For a small servo, 200,000 a year: an intermediate gear that idles on a 1.5 mm steel shaft, which itself turns slowly. Measure heights from the case seam.

The driver is an 11-tooth acetal pinion, module 0.3, 20°, shift +0.25, root diameter 2.7 mm, standing from 0.3 to 2.1. The driven gear is a 26-tooth acetal wheel, module 0.4, 25°, shift −0.2, from 2.2 to 4.1. Both sit on a pin 7.0 mm from the shaft. The step from driver to this gear should be about 3.3:1, and the driven wheel pushes back with about 13 N at stall.

The gear stands on a boss at 0.7 and has the underside of another gear over it at 4.5. A wheel on the pin passes below with its top at 0.3. The case wall is 5.7 mm from the axis. Teeth and bore are greased; the air may be dry or damp, up to 50 °C.

Both mating gears are acetal, so I choose nylon, PA6, to avoid running acetal on itself. The price is swelling: 1.5% on a tip radius of 5.5 mm is 0.08 mm.

Thirty-six teeth give 3.27:1, but at module 0.3 their standard centre distance is 7.05 mm, slightly more than the 7.0 available. A profile shift of −0.55 brings the wheel in and leaves 0.115 mm between its tips and the pinion's roots, enough for the swelling. The upper pinion has 9 teeth, which suits 26 at module 0.4 on the same centres.

The wheel is 1.1 mm thick and keeps 0.4 mm from the wheels above and below. The bore is 1.54 mm, which leaves 0.65 mm of plastic under the pinion's roots. Total height is 3.65 mm, for 0.15 mm of end float. The gear is moulded through three pin gates, sunk in wells under the wheel.

CAD program (build123d, mm):

```python
"""Second gear."""

from collections import namedtuple
from functools import cache
from math import acos, cos, degrees, pi, radians, sin, tan
from build123d import *

DECK_Z = -0.8
Mesh = namedtuple("Mesh", "module pinion wheel pressure_angle pinion_shift wheel_shift addendum dedendum face")
MESHES = [
    Mesh(0.3, 7, 35, 20, 0.4, -0.4, 0.9, 1.25, 0.8),
    Mesh(0.3, 11, 36, 20, 0.25, -0.55, 0.95, 1.25, 1.1),
    Mesh(0.4, 9, 26, 25, 0.2, -0.2, 0.95, 1.15, 1.9),
    Mesh(0.5, 8, 20, 25, 0.1, -0.2, 1.0, 1.15, 3.8),
]
BACKLASH = 0.03  # half off each gear
PAD_H = 0.3
WHEEL_GAP, GEAR_FLOAT = 0.4, 0.15  # between wheels that pass over each other; end float on each axle
HUB_D, HUB_H = 2.6, 0.1  # thrust face on top of each pinion
GEAR_Z = [DECK_Z + PAD_H + sum(mesh.face + WHEEL_GAP for mesh in MESHES[:k]) for k in range(4)]  # underside of each gear
CEILING_Z = GEAR_Z[3] + MESHES[3].face + HUB_H + GEAR_FLOAT
GEAR_TOP = [GEAR_Z[2], GEAR_Z[3] - GEAR_FLOAT, CEILING_Z - GEAR_FLOAT]
BORE_PLAY = 0.04
BORE_CHAMFER = 0.15
GATES, GATE_D, GATE_CIRCLE_R, GATE_WELL_D, GATE_WELL_DEPTH = 3, 0.6, 2.6, 1.3, 0.15  # pin gates break off in wells under each wheel
POT_SHAFT_D = 1.5
UP = (Align.CENTER, Align.CENTER, Align.MIN)
DOWN = (Align.CENTER, Align.CENTER, Align.MAX)


def polar(radius, angle):
    return radius * cos(radians(angle)), radius * sin(radians(angle))


def level(z):
    return Plane.XY.offset(z)


def teeth(mesh, count, shift, addendum, z):
    """Involute spur teeth with round roots; one tooth lies on +x."""
    module, alpha, thinning = mesh.module, radians(mesh.pressure_angle), BACKLASH / 2 / mesh.module
    pitch_r = module * count / 2
    base_r, tip_r, root_r = pitch_r * cos(alpha), pitch_r + module * (addendum + shift), pitch_r - module * (mesh.dedendum - shift)
    start_r = max(base_r, root_r + 0.25 * module)

    def half_tooth(r):
        roll = acos(base_r / r)
        return degrees((pi / 2 + 2 * shift * tan(alpha) - thinning) / count + tan(alpha) - alpha - tan(roll) + roll)

    radii = [start_r + (tip_r - start_r) * (k / 4) ** 1.5 for k in range(5)]
    step = 360 / count
    with BuildSketch(level(z)) as plan:
        with BuildLine():
            for angle in (k * step for k in range(count)):
                rising = [polar(r, angle - half_tooth(r)) for r in radii]
                falling = [polar(r, angle + half_tooth(r)) for r in reversed(radii)]
                Spline(rising)
                ThreePointArc(rising[-1], polar(tip_r, angle), falling[0])
                Spline(falling)
                ThreePointArc(falling[-1], polar(root_r, angle + step / 2), polar(start_r, angle + step - half_tooth(start_r)))
        make_face()
    return plan.sketch


def pinion_teeth(mesh, z):
    return teeth(mesh, mesh.pinion, mesh.pinion_shift, mesh.addendum, z)


def wheel_teeth(mesh):
    """A gap lies on +x, to take the tooth of the pinion."""
    return teeth(mesh, mesh.wheel, mesh.wheel_shift, 1, 0).rotate(Axis.Z, 180 / mesh.wheel)


def gate_wells():
    """The wells in the underside of a wheel, clear of its bore and thrust face, each round the stump of a gate"""
    with BuildPart() as wells:
        with PolarLocations(GATE_CIRCLE_R, GATES):
            Cone(GATE_WELL_D / 2, GATE_WELL_D / 2 - GATE_WELL_DEPTH, GATE_WELL_DEPTH, align=UP)
            with Locations((0, 0, GATE_WELL_DEPTH)):
                Cylinder(GATE_D / 2, GATE_WELL_DEPTH / 2, align=DOWN, mode=Mode.SUBTRACT)
    return wells.part


def compound_gear(stage, shaft_d):
    """Wheel of one mesh and pinion of the next, free on their shaft; the origin lies under the wheel"""
    face, height, bore_r = MESHES[stage].face, GEAR_TOP[stage] - GEAR_Z[stage], (shaft_d + BORE_PLAY) / 2
    wells = gate_wells()
    with BuildPart() as gear:
        extrude(wheel_teeth(MESHES[stage]), face)
        extrude(pinion_teeth(MESHES[stage + 1], face), height - face - HUB_H)
        with Locations((0, 0, height)):
            Cylinder(HUB_D / 2, HUB_H, align=DOWN)
        Cylinder(bore_r, height, align=UP, mode=Mode.SUBTRACT)
        Cone(bore_r + BORE_CHAMFER, bore_r, BORE_CHAMFER, align=UP, mode=Mode.SUBTRACT)
        add(wells, mode=Mode.SUBTRACT)
    return gear.part


@cache
def make_second_gear():
    return compound_gear(1, POT_SHAFT_D)


result = make_second_gear()
```
